This is the link between the hip drive and the knee drive of an exoskeleton, and it sets the thigh's length.

- Each drive ends in a straight tang, 31.7 wide fore and aft and 16.7 deep, which runs from 97 to 207 mm from its joint's axis. The tang has M4 threads on its centreline at 179 and 201 mm.
- Distance between axes: 440 as standard, adjustable at the knee end from 425 or less to 475 or more, in steps of at most 15 mm.
- The hip end stays put. A thigh cuff is screwed to the same two threads there, from the inboard side.
- Loads, taken together: 96 N m of bending fore and aft, 40 N m sideways, and 44 N m of twist from the cuff.
- Knocks and dust. Twenty a year.

Bending in two directions with twist calls for a closed section, and the tangs call for a rectangular bore. Box tube of 35 x 20 x 1.5 leaves 0.15 play around them.

Fore and aft the tube has 1,431 mm³: 96 N m gives 67 MPa. Sideways, with holes in both walls, about 908 mm³ remain: 44 MPa. Twist adds 24 MPa of shear. Together that is about 118 MPa, under half the yield of 6061-T6.

Nine holes at 11 pitch in the outboard wall start 15 from the knee end. The knee's two screws use every other hole, which gives seven settings from 418 to 484. All holes lie on the centreline, where fore-and-aft bending is zero. At the hip end two holes go through both walls, so the leg's screws enter from outboard and the cuff's from inboard.

At 200 long the tube clears both joints at the shortest setting and still covers 43 of the knee's tang at the longest. It is sawn from stock and drilled in a jig. Extruded stock may be a few tenths off in width and wall, which can use up the play of 0.15, so a block of 31.8 x 16.8 must slide through each length before it is sawn.

The model, in build123d:

```python
"""Thigh tube. y runs up from the knee."""

import math
from build123d import *

THIGH = 440
CLEARANCE = {3: 3.4, 4: 4.5, 5: 5.5, 6: 6.6}  # ISO 273 medium
TUBE_DEPTH = 20
TUBE_WALL = 1.5
THIGH_TUBE_W = 35
THIGH_TUBE_L = 200
INDEX_PITCH = 11
THIGH_INDEX = [135 + INDEX_PITCH * k for k in range(9)]  # from the joint's axis; the thigh is 418 to 484 long
THIGH_SCREWS = [THIGH_INDEX[4], THIGH_INDEX[6]]


def contour(*corners):
    """A polygon whose corners (x, y) or (x, y, radius) may be rounded."""
    spots, ends, edges = [Vector(*c[:2]) for c in corners], [], []
    for k, corner in enumerate(corners):
        here, radius = spots[k], corner[2] if len(corner) > 2 else 0
        back, on = (spots[k - 1] - here).normalized(), (spots[(k + 1) % len(spots)] - here).normalized()
        half = math.radians(back.get_angle(on)) / 2
        reach = radius / math.tan(half)
        ends.append((here + back * reach, radius and here + (back + on).normalized() * (radius / math.sin(half) - radius), here + on * reach))
    for k, (start, middle, end) in enumerate(ends):
        if (start - ends[k - 1][2]).length > 1e-6:
            edges.append(Edge.make_line(ends[k - 1][2], start))
        if isinstance(middle, Vector):
            edges.append(Edge.make_three_point_arc(start, middle, end))
    return Face(Wire(edges))


def half_section(profile):
    """The half section of a round piece, from (diameter, z) or (diameter, z, radius)."""
    return Plane.XZ * contour(*((p[0] / 2, *p[1:]) for p in profile))


def round_cut(points, profile, plane=Plane.XY):
    tool = Solid.revolve(half_section([(0, profile[0][1]), *profile, (0, profile[-1][1])]), 360, Axis.Z)
    add([plane.location * Pos(*p) * tool for p in points], mode=Mode.SUBTRACT)


def drill(points, d, face, end, plane=Plane.XY):
    round_cut(points, [(d, face), (d, end)], plane)


def box_tube(width, y0, y1):
    with BuildSketch(Plane.XZ.offset(-y0)) as section:
        with Locations((0, TUBE_DEPTH / 2)):
            RectangleRounded(width, TUBE_DEPTH, TUBE_WALL)
            Rectangle(width - 2 * TUBE_WALL, TUBE_DEPTH - 2 * TUBE_WALL, mode=Mode.SUBTRACT)
    extrude(section.sketch, y1 - y0, dir=(0, 1, 0))


THIGH_TUBE_START = (THIGH - THIGH_TUBE_L) / 2

with BuildPart() as tube:
    box_tube(THIGH_TUBE_W, THIGH_TUBE_START, THIGH - THIGH_TUBE_START)
    drill([(0, y) for y in THIGH_INDEX], CLEARANCE[4], TUBE_DEPTH, TUBE_DEPTH / 2)
    drill([(0, THIGH - y) for y in THIGH_SCREWS], CLEARANCE[4], TUBE_DEPTH, 0)

result = tube.part
```
